The camera of a guarded quadcopter needs a holder that lets it tilt from level to at least 25 degrees up and stay there in a 50 g stop, when it pulls with 8 N. It is 20 mm wide, with M2 threads in each side 17 mm apart, the upper pair at y -61.5, z 26.4; an alternative camera has them 9 mm apart. In mm from the craft's centre and the floor, nose towards -y: a post 3.5 mm across stands at (0, -47.7), from the guard's top at z 20 to the top plate at z 35. The guard is 2 mm thick, with rings of 34.8 mm outside radius about (±38, -38), inside which blades reach 28 mm. Between the rings it ends at y -51.5, and under it sits the head of the post's screw, 3.5 mm across and 1.3 mm high. The top plate, 2 mm thick, has a D-shaped window of 8 mm radius at y -62.6, its flat 1.8 mm ahead of centre. A camera cable comes forward beside the post. Yearly: 300.

The shape wraps round a camera, a guard and a post, and 300 a year don't pay for a mould with side cores. I print it in PA12 powder.

Two 2 mm cheeks stand 20 mm apart. The upper screws are the pivot, and the lower ones clamp in curved slots that end at 0 and 28 degrees. Shorter slots, 9 mm from the pivot, take the other camera, but only from 30 to 60 degrees. A back wall ties the cheeks together, notched for the cable.

Three features hold the cage without screws. A slit collar, bored 3.3 mm, grips the post. A notch with 0.25 mm of play slides over the guard. On the roof a D-shaped key enters the top plate's window, with three small ribs that crush by 0.1 mm and take up the play.

The rear corners slant inwards. Square ones, at x 12 and y -47.6, would lie 27.7 mm from the rotor axis, inside the blades' reach. As built they clear the blades by over 3 mm.

The part in FreeCAD (millimetres):

```python
"""Camera cage."""

import math
import FreeCAD as App
import Part
from FreeCAD import Vector

MOTOR_XY = 38  # each rotor axis from the middle, both ways
SKID_H = 3.6  # from the floor to the main plate
MAIN_T = 2.4
GUARD_T = 2
TOP_T = 2
SHORT_POST = 12
LONG_POST = 15
MAIN_TOP = SKID_H + MAIN_T
GUARD_Z = MAIN_TOP + SHORT_POST
GUARD_TOP = GUARD_Z + GUARD_T
TOP_Z = GUARD_TOP + LONG_POST
END_Y = 47.7  # long standoffs at nose and tail
M2 = 2
PLAY = 0.25  # each side, between a print and what it hugs
SNUG = 0.1  # each side, where a print is keyed to a plate
GRIP = 0.2  # by which a print's spring is drawn closer than what it holds
SLIT = 0.6  # frees such a spring
PRINT_HOLE = 2.4  # an M2 screw's hole in a print
RING_OUT = 34.8
GUARD_END = 51.5  # between the rings, at nose and tail
NOSE = [(13.9, -57.4), (12.1, -66.5), (14.3, -78), (0, -82.6)]  # shoulder, neck, corner and tip
D_RADIUS, D_FLAT = 8, 1.8  # the D windows: a disc, cut off so far past its centre
KEY_Y = -62.6
POST_D = 3.5  # over the knurl
CLAMP_GAP = 1.2
HEAD_BORE = 4.3
PIVOT_Y, PIVOT_Z = -61.5, 26.4
TILT_RANGE = (0, 28)
CAMERA_W = 20
CAMERA_HOLES = 17
OLD_CAMERA_HOLES, OLD_CAMERA_ARC = 9, (30, 60)  # the slot for the older camera; it ends well short of the guard's notch
CHEEK = 2
CHEEK_TOP = (-52.5, -73)
CHEEK_NOSE = (-78.6, 22)
CHEEK_CHIN = (-77.5, 6.6)
CHEEK_HEEL = (-50.5, 6.6)
CAGE_BACK, WING_TOP = -47.6, 26
WING_X0, WING_Y, WING_BLEND = 4.7, -55.2, 6  # each wing runs from beside the sleeve out to its cheek
CAGE_WALL_Y = -51.5  # inside of the wall that ties the cheeks, above and below the guard
ROOF = (-67.5, 2)  # front edge and thickness
SLEEVE_D, SLEEVE_ROOT = 6.2, 1.8  # the sleeve's jaws are free from so far ahead of its middle
KEY_WALL = 2.3
KEY_RIBS, KEY_RIB_D, KEY_CRUSH = (5, 90, 175), 0.8, 0.1  # crush ribs round the key's bow
CABLE_X, CABLE_NOTCH = 2.7, 3  # the camera's cable passes beside the standoff


def polar(radius, angle, about=(0, 0)):
    return about[0] + radius * math.cos(math.radians(angle)), about[1] + radius * math.sin(math.radians(angle))


def rounded_face(corners):
    """A flat face from its corners, each given as a point and the radius of its fillet."""
    ends, arcs = [], []
    for i, (point, radius) in enumerate(corners):
        if not radius:
            ends.append((point, point))
            arcs.append(None)
            continue
        back = (corners[i - 1][0] - point).normalize()
        ahead = (corners[(i + 1) % len(corners)][0] - point).normalize()
        half = back.getAngle(ahead) / 2
        start = point + back * (radius / math.tan(half))
        end = point + ahead * (radius / math.tan(half))
        middle = point + (back + ahead).normalize() * (radius / math.sin(half) - radius)
        ends.append((start, end))
        arcs.append(Part.Arc(start, middle, end).toShape())
    edges = []
    for i, arc in enumerate(arcs):
        edges.append(Part.LineSegment(ends[i - 1][1], ends[i][0]).toShape())
        if arc:
            edges.append(arc)
    return Part.Face(Part.Wire(edges))


def guard_nose(height, more=0):
    """The nose end of the guard, without its openings."""
    end = GUARD_END + more
    guard = Part.makeBox(MOTOR_XY, end, height, Vector(-MOTOR_XY / 2, -end, 0))
    rings = [Part.makeCylinder(RING_OUT + more, height, Vector(x, -MOTOR_XY, 0)) for x in (-MOTOR_XY, MOTOR_XY)]
    guard = guard.multiFuse(rings).removeSplitter()
    return guard.makeFillet(2, [e for e in guard.Edges if e.BoundBox.ZLength > height / 2 and abs(e.CenterOfMass.x) < 12])


def d_window(less=0):
    """Its flat side faces -y."""
    radius, flat, blend = D_RADIUS - less, D_FLAT - less, max(1.5 - less, 0.5)
    y = blend - flat
    x = math.sqrt((radius - blend) ** 2 - y ** 2)
    right, left = Vector(x, y, 0), Vector(-x, y, 0)  # centres of the fillets
    down = Vector(0, -1, 0)

    def fillet_points(centre):
        out = centre * (1 / centre.Length)
        return centre + down * blend, centre + (out + down).normalize() * blend, centre + out * blend

    r0, r1, r2 = fillet_points(right)
    l0, l1, l2 = fillet_points(left)
    return Part.Face(Part.Wire([
        Part.LineSegment(l0, r0).toShape(),
        Part.Arc(r0, r1, r2).toShape(),
        Part.Arc(r2, Vector(0, radius, 0), l2).toShape(),
        Part.Arc(l2, l1, l0).toShape(),
    ]))


def clamp_bore(height, gap_toward):
    """What is cut from a collar so that it grips a standoff: a tight bore with a lead-in at both ends, and the slit."""
    radius, lead = (POST_D - GRIP) / 2, 0.3
    slit = Part.makeBox(POST_D, CLAMP_GAP, height, Vector(0, -CLAMP_GAP / 2, 0))
    slit.rotate(Vector(0, 0, 0), Vector(0, 0, 1), gap_toward)
    return Part.makeCylinder(radius, height).multiFuse([
        Part.makeCone(radius + lead, radius, 2 * lead),
        Part.makeCone(radius, radius + lead, 2 * lead, Vector(0, 0, height - 2 * lead)),
        slit,
    ]).removeSplitter()


def cage_plan():
    outer = CAMERA_W / 2 + CHEEK
    half = [(WING_X0, CAGE_BACK, 0), (outer, WING_Y, WING_BLEND), (outer, NOSE[-1][1], 0)]
    return rounded_face([(Vector(-x, y, 0), r) for x, y, r in half] + [(Vector(x, y, 0), r) for x, y, r in half[::-1]])


def arc_slot(radius, start, end):
    """A slot round the pivot, in the YZ plane."""
    pivot, half, middle = (PIVOT_Y, PIVOT_Z), PRINT_HOLE / 2, (start + end) / 2

    def at(r, angle, about=pivot):
        return Vector(0, *polar(r, angle, about))

    return Part.Face(Part.Wire([
        Part.Arc(at(radius + half, start), at(radius + half, middle), at(radius + half, end)).toShape(),
        Part.Arc(at(radius + half, end), at(half, end + 90, polar(radius, end, pivot)), at(radius - half, end)).toShape(),
        Part.Arc(at(radius - half, end), at(radius - half, middle), at(radius - half, start)).toShape(),
        Part.Arc(at(radius - half, start), at(half, start - 90, polar(radius, start, pivot)), at(radius + half, start)).toShape(),
    ]))


outer, sleeve_h = CAMERA_W / 2 + CHEEK, WING_TOP - GUARD_TOP
side = [
    ((CAGE_BACK, WING_TOP), 0),
    ((CHEEK_TOP[0], WING_TOP), 1),
    ((CHEEK_TOP[0], TOP_Z), 0),
    ((CHEEK_TOP[1], TOP_Z), 0),
    (CHEEK_NOSE, 12),
    (CHEEK_CHIN, 7),
    (CHEEK_HEEL, 12),
    ((CAGE_BACK, GUARD_Z), 0),
]
cage = rounded_face([(Vector(-outer, y, z), r) for (y, z), r in side]).extrude(Vector(2 * outer, 0, 0))
cage = cage.common(cage_plan().extrude(Vector(0, 0, TOP_Z)))

# Room for the camera: walled behind up to the wings' top, and open above them and ahead of the roof
inside = cage_plan().makeOffset2D(-CHEEK).extrude(Vector(0, 0, TOP_Z))
front = NOSE[-1][1]
for z0, z1, back in ((0, WING_TOP, CAGE_WALL_Y), (WING_TOP, TOP_Z - ROOF[1], CAGE_BACK), (TOP_Z - ROOF[1], TOP_Z, ROOF[0])):
    room = Part.makeBox(2 * outer, back - front, z1 - z0, Vector(-outer, front, z0))
    cage = cage.cut(room.common(inside))
cage = cage.removeSplitter()
cage = cage.cut(Part.makeCylinder(HEAD_BORE / 2 + PLAY, GUARD_Z, Vector(0, -END_Y, 0)))  # for the standoff's screw

# The sleeve is a slit collar: its jaws grip the front standoff
sleeve_w = SLEEVE_D + 2 * SLIT
cage = cage.cut(Part.makeBox(sleeve_w, SLEEVE_D, sleeve_h, Vector(-sleeve_w / 2, -END_Y - SLEEVE_ROOT, GUARD_TOP)))
cage = cage.fuse(Part.makeCylinder(SLEEVE_D / 2, sleeve_h, Vector(0, -END_Y, GUARD_TOP))).removeSplitter()
cage = cage.cut(clamp_bore(sleeve_h, 90).translated(Vector(0, -END_Y, GUARD_TOP)))
notch_l = 2 * (-CAGE_WALL_Y - END_Y)
cage = cage.cut(Part.makeCylinder(CABLE_NOTCH / 2, notch_l, Vector(CABLE_X, CAGE_WALL_Y, WING_TOP), Vector(0, 1, 0)))

# The key, and the ribs that the top plate's window crushes
key = d_window(SNUG).extrude(Vector(0, 0, TOP_T)).translated(Vector(0, KEY_Y, TOP_Z))
cage = cage.fuse(key).removeSplitter()
cage = cage.makeChamfer(0.3, [e for e in cage.Edges if e.CenterOfMass.z > TOP_Z + TOP_T - 0.01])
ribs = []
for a in KEY_RIBS:
    x, y = polar(D_RADIUS + KEY_CRUSH - KEY_RIB_D / 2, a, (0, KEY_Y))
    ribs.append(Part.makeCylinder(KEY_RIB_D / 2, TOP_T / 2, Vector(x, y, TOP_Z)))
    ribs.append(Part.makeCone(KEY_RIB_D / 2, KEY_RIB_D / 8, 0.6, Vector(x, y, TOP_Z + TOP_T / 2)))
cage = cage.multiFuse(ribs).removeSplitter()
cage = cage.cut(d_window(KEY_WALL).extrude(Vector(0, 0, ROOF[1] + TOP_T)).translated(Vector(0, KEY_Y, TOP_Z - ROOF[1])))
cage = cage.cut(guard_nose(GUARD_T + PLAY, PLAY).translated(Vector(0, 0, GUARD_Z - PLAY)))

cage = cage.cut(Part.makeCylinder(PRINT_HOLE / 2, 2 * outer, Vector(-outer, PIVOT_Y, PIVOT_Z), Vector(1, 0, 0)))
for radius, (low, high) in ((CAMERA_HOLES, TILT_RANGE), (OLD_CAMERA_HOLES, OLD_CAMERA_ARC)):
    slack = math.degrees((PRINT_HOLE - M2) / 2 / radius)  # the screw meets the slot's ends at the ends of the range
    slot = arc_slot(radius, 270 - high + slack, 270 - low - slack)
    cage = cage.cut(slot.extrude(Vector(2 * outer, 0, 0)).translated(Vector(-outer, 0, 0)))

result = cage.removeSplitter()
Part.show(result)
```
